Liquid that runs down an upright steel bulkhead must be led into a drip tray and not behind it. The tray is 436 mm long. Its rim is 2.5 mm thick, and its outer edge stands 2 mm from the bulkhead's face. Foam linings at both ends can leave as little as 424 mm along the bulkhead. The part sees drops of water and dilute alkali, and carries no load. Each system has two such places with the same gap, which makes 1,600 pieces a year.

This is a long piece of one section, so it is extruded in EPDM and cut to 420 mm, which leaves 2 mm to the foam at each end. EPDM stands dilute alkali.

A flat back, 9 mm high, gives the glue its surface on the bulkhead. Below the arm it is 1 mm thick, so 1 mm of the 2 mm gap to the tray stays free. The arm reaches 8 mm out from the wall. The rim's inner edge is at 4.5 mm, so drops fall 3.5 mm inside the tray.

The arm slopes down at about 18 degrees, and its tip is the lowest point of the arm, so drops leave there and don't creep back. It passes about 1.5 mm above the rim's inner edge and needs no contact with the tray. The arm is also about 1 mm thick, which keeps the section even for extrusion.

The model, in OpenSCAD:

```openscad
// Detector lip.

$fn = 96;

LIP = [[0, -5], [1, -5], [1, 2.6], [8, 0.3], [8, 1.3], [0, 4]];  // a drip lip's section: out from the wall, and up from the tray's rim
LIP_LENGTH = 420;  // the length of the drip lip over the tray

rotate([90, 0, 90])
    linear_extrude(height = LIP_LENGTH, center = true)
        polygon(LIP);
```
